This hollow shaft carries a motor's rotor and a slipping brake, at 2,420 rpm. Heights run from the rotor's lower face. A gear's 49.04 mm stub comes up from below and ends at 23 mm. The rotor has a 72 mm bore and is 25 mm long. A spring, for a 35 mm shaft and 43 mm across, pushes upward with 355 N from 34.5 mm. The brake's discs lie above it, from 41.5 to 47.5 mm, and must be held down there; two have openings with flats 32.7 mm apart, and pass on 4.8 N m together. A sensor ring of 32 mm bore sits at 51.3 to 54.8 mm. The housing's hole round the shaft is 50 mm wide from 33 to 42 mm, and a 25 mm tube, which turns only with the joint, lies inside. 3,000 a year.

I let the diameters fall from the rotor upward, so that rotor, spring, discs and sensor ring all slide on from one end. The rotor is bonded on a 71.94 mm seat against a 2 mm lip. Below, a 49 mm bore is pressed on the gear's stub.

A 43 mm sleeve enters the housing's hole with 3.5 mm to spare and ends as the spring's seat. Above it the shaft is 35 mm, with two flats 32.5 mm apart that drive the discs. A groove 1.6 mm wide takes a standard 35 mm retaining ring against the spring.

The 29 mm bore clears the tube by 2 mm. That leaves 1.75 mm of wall at the flats and 2 mm at the groove. Torsion is under 2 MPa there, but the thin edges must bear the discs and the ring, so the shaft is C45 steel. It is turned, and only the flats are milled.

The model, in OpenSCAD:

```openscad
// Large motor shaft. z = 0 lies 32.3 mm above the rotor's lower face.

$fn = 180;

BOND = 0.03;
LEAD_IN = 0.5;
BEARING_FIT = 0.005;  // on the radius: play of the nose in the sensor ring

// Arm set
arm_shaft = 17.5;
flats = 32.5;
groove = 33;
clip = 1.5;
nose = 16;
bore = 14.5;
sensor_gap = 1.2;
spring_w = 4;
spring_h = 7;

RATCHET_Z = 1.5;
RATCHET_T = 1.5;
LINING_T = 1;
WASHER_T = 1;
SHIM_T = 0.5;
WASHER_Z = [RATCHET_Z - LINING_T - WASHER_T, RATCHET_Z + RATCHET_T + LINING_T];
LOWER_POST = 15;
MAGNET_T = 1;
HUB_H = 3.5;
ENCODER_Z = LOWER_POST;
SEAM_GAP = 0.5;

// Large joint module
out = 104.8;
flange = 10;
band = 11;
gear_l = 32;
screw = 5;
shaft = 25;
cover_t = 6;
deck_t = 9;
rotor = 36;
stack = 25;
motor_l = 38;

// Heights that follow from the module's stack
foot = flange - out;
mouth = foot + band;
face = mouth - SEAM_GAP;
race = face + screw + 1;
back = race + gear_l;
seat = back + cover_t;
coil = seat + 1.5;
stack_z = coil + (motor_l - stack) / 2;
ceiling = coil + motor_l + 1.5;
deck = ceiling + deck_t;

// Radius and end of the wave generator's stub, on which the motor shaft is pressed
stub_r = shaft - 0.5;
stub_end = stack_z + stack - 2;

shaft_top = deck + ENCODER_Z - sensor_gap - MAGNET_T;

// Radius, lower edge and width of the groove for the DIN 471 ring, which the slip spring presses against the upper edge
groove_r = groove / 2;
groove_z = deck + WASHER_Z[1] + WASHER_T + SHIM_T - 0.1;
groove_w = clip + 0.1;

FLATS_Z = WASHER_Z[0] - 1;

// An outline in which each corner [r, z, c] is chamfered by c
function broken(corners) =
    let (n = len(corners))
    [for (i = [0 : n - 1])
        let (here = corners[i], p = [here[0], here[1]])
        each len(here) == 2 ? [p] :
            [for (step = [n - 1, 1])
                let (other = corners[(i + step) % n], q = [other[0], other[1]])
                p + (q - p) * here[2] / norm(q - p)]];

// Seat of the rotor, shoulder for the slip spring, journal of the ratchet, and nose for the encoder ring
module shaft_section() {
    low = stack_z - 2;
    high = stack_z + stack + 1;
    shoulder = deck + WASHER_Z[0] - spring_h;
    step = shaft_top - HUB_H;
    nose_r = nose - BEARING_FIT;

    polygon(broken([
        [stub_r, low, LEAD_IN],
        [rotor + 1.5, low, 0.3],
        [rotor + 1.5, stack_z],
        [rotor - BOND, stack_z],
        [rotor - BOND, high, LEAD_IN],
        [arm_shaft + spring_w, high],
        [arm_shaft + spring_w, shoulder],
        [arm_shaft, shoulder],
        [arm_shaft, step, 0.3],
        [nose_r, step],
        [nose_r, shaft_top, 0.3],
        [bore, shaft_top, 0.3],
        [bore, stub_end],
        [stub_r, stub_end]
    ]));
}

module clip_groove() {
    rotate_extrude()
        translate([groove_r, groove_z])
            square([2, groove_w]);
}

difference() {
    rotate_extrude() shaft_section();
    clip_groove();
    // flats that drive the pressure washers
    for (side = [-1, 1])
        translate([side * (flats + 4) / 2, 0, deck + FLATS_Z + ENCODER_Z / 2])
            cube([4, 2 * arm_shaft, ENCODER_Z], center = true);
}
```
